Design the wall that closes one end of a crane's oil tank. The tank's body is two folded sheets, 6 mm thick, welded into a box that measures 280 mm front to back and 390 high outside. The upper front and lower rear corners are folds with a 12 mm inside radius; the other two are square welded corners. The wall must be oil-tight and be welded from outside, once the body and its baffles are together. Oil stands 341 mm deep and surges when the crane slews. There's no pressure above it, as the tank breathes. Annual need: 80.

Oil 341 mm deep presses with only about 3 kPa at the bottom, some 130 N over the whole wall. Strength therefore doesn't set the thickness. The wall is 6 mm S235, the same as the body, so both sides of the weld heat alike.

It is a flat laser-cut plate that goes inside the body. It measures 266 × 376 mm, which leaves 1 mm a side. A folded and welded body can easily come out 0.5 mm narrow, and a plate with only 0.05 mm a side to spare then wouldn't go in. The weld can bridge the 1 mm, and the 1.4 mm across the corners. Set in a little from the body's edge, it leaves a corner all round for one continuous fillet weld from outside. A plate laid over the end would need its edges lined up with the folds.

Two opposite corners are rounded to 12 mm to follow the folds, and two are square. With four square corners the plate wouldn't go in; with four round ones it would leave two holes to fill with weld.

The part in CadQuery (millimetres):

```python
"""Tank end."""

import cadquery as cq

SEAM = 1  # a side: the body may come out narrow, and the weld bridges the gap
TANK_FRONT = -680
TANK_REAR = -960
TANK_BOTTOM = 110
TANK_TOP = 500
TANK_T = 6
TANK_BEND = 12

TANK_INSIDE = (TANK_FRONT - TANK_REAR - 2 * TANK_T - 2 * SEAM, TANK_TOP - TANK_BOTTOM - 2 * TANK_T - 2 * SEAM)

end = (
    cq.Workplane("XY")
    .rect(*TANK_INSIDE)
    .extrude(TANK_T)
    .edges("(<X and <Y) or (>X and >Y)")
    .fillet(TANK_BEND)
)

result = end
```
